Please design the outer body of a plug-in shaft seal for underwater thrusters. A user pushes it in by hand and must see how much oil is left. Zero is the end face of the housing, outward positive.

- **Housing:** 14 mm bore, 7.2 mm deep, edge chamfered to 14.8 mm. No water may pass between it and the body.
- **Shaft:** 3.98 mm, turning at up to 4,500 rpm.
- **Inner lip seal:** 8 mm outside, 2 mm long, from −5.5 to −3.5 mm, heel inward.
- **Metal core:** 7.84 mm across from −3.5 to +1.5 mm, 6.5 mm to +7.5 mm, then 11.94 mm to +13 mm. It is bonded in and holds the outer seal. Oil surrounds its waist.
- **Room:** a rotating part begins at +14 mm; in one place the seal passes through an 18 mm hole.

Sea water at 3.0 MPa. Three per vehicle, 900 a year.

The oil must be visible, so the body is clear. I turn it from cast acrylic rod, which gives all the seats in a small part without a mould.

A 13.9 mm spigot, 7 mm long, enters the housing. Its groove holds a 1.5 mm O-ring squeezed by 23%. The spigot stops 0.2 mm short of the bottom, so the 16 mm shoulder takes the load. The sea pushes with about 430 N on 29 mm² of shoulder, or 15 MPa.

Inside, a 7.9 mm seat grips the lip seal and guides the core's nose. A 1.5 mm web with a 4.5 mm bore backs the seal's heel and clears the shaft. Outward of the seat the bore opens to 12 mm. Round the core's waist that leaves about 0.5 ml of oil behind a 2 mm wall. The body ends at 13 mm, 1 mm short of the rotating part, which therefore keeps it from leaving its housing.

The model, in CadQuery:

```python
"""Seal body."""

import cadquery as cq

EDGE = 0.4  # edge break
LEAD_IN = 0.8  # chamfer where the shaft enters, and on the outer end's rim
FIT = 0.1  # play of a spigot, on the diameter
PRESS = 0.1  # interference where one of two pieces is of plastic
GROOVE_W = 2.1
GROOVE_DEEP = 1.15
TRACK_D = 4  # nominal size of the shaft
CARTRIDGE_D, CARTRIDGE_L, CARTRIDGE_SPIGOT_D, CARTRIDGE_SPIGOT = 16, 13, 14, 7
OIL_ROOM_D = 12
OIL_ROOM = (1.5, 7.5)
LIP_SEAL_D = 8 - PRESS
SEAL_WASHER_T = 1.5
SEAL_BACKING = TRACK_D + 0.5

# the room round the core's waist is full of oil, and is drawn empty
spigot, floor = CARTRIDGE_SPIGOT_D - FIT, SEAL_WASHER_T - CARTRIDGE_SPIGOT
groove_floor, groove_middle = CARTRIDGE_SPIGOT_D - 2 * GROOVE_DEEP, -CARTRIDGE_SPIGOT / 2

# half the section, through corners (radius, z)
body = (
    cq.Workplane("XZ")
    .polyline([
        (SEAL_BACKING / 2, -CARTRIDGE_SPIGOT + LEAD_IN),
        (SEAL_BACKING / 2 + LEAD_IN, -CARTRIDGE_SPIGOT),
        (spigot / 2 - EDGE, -CARTRIDGE_SPIGOT),
        (spigot / 2, -CARTRIDGE_SPIGOT + EDGE),
        (spigot / 2, groove_middle - GROOVE_W / 2),
        (groove_floor / 2, groove_middle - GROOVE_W / 2),
        (groove_floor / 2, groove_middle + GROOVE_W / 2),
        (spigot / 2, groove_middle + GROOVE_W / 2),
        (spigot / 2, 0),
        (CARTRIDGE_D / 2, 0),
        (CARTRIDGE_D / 2, CARTRIDGE_L - LEAD_IN),
        (CARTRIDGE_D / 2 - LEAD_IN, CARTRIDGE_L),
        (OIL_ROOM_D / 2 + EDGE, CARTRIDGE_L),
        (OIL_ROOM_D / 2, CARTRIDGE_L - EDGE),
        (OIL_ROOM_D / 2, OIL_ROOM[0]),
        (LIP_SEAL_D / 2 + EDGE, OIL_ROOM[0]),
        (LIP_SEAL_D / 2, OIL_ROOM[0] - EDGE),
        (LIP_SEAL_D / 2, floor),
        (SEAL_BACKING / 2, floor),
    ])
    .close()
    .revolve(360, (0, 0), (0, 1))
)

result = body
```
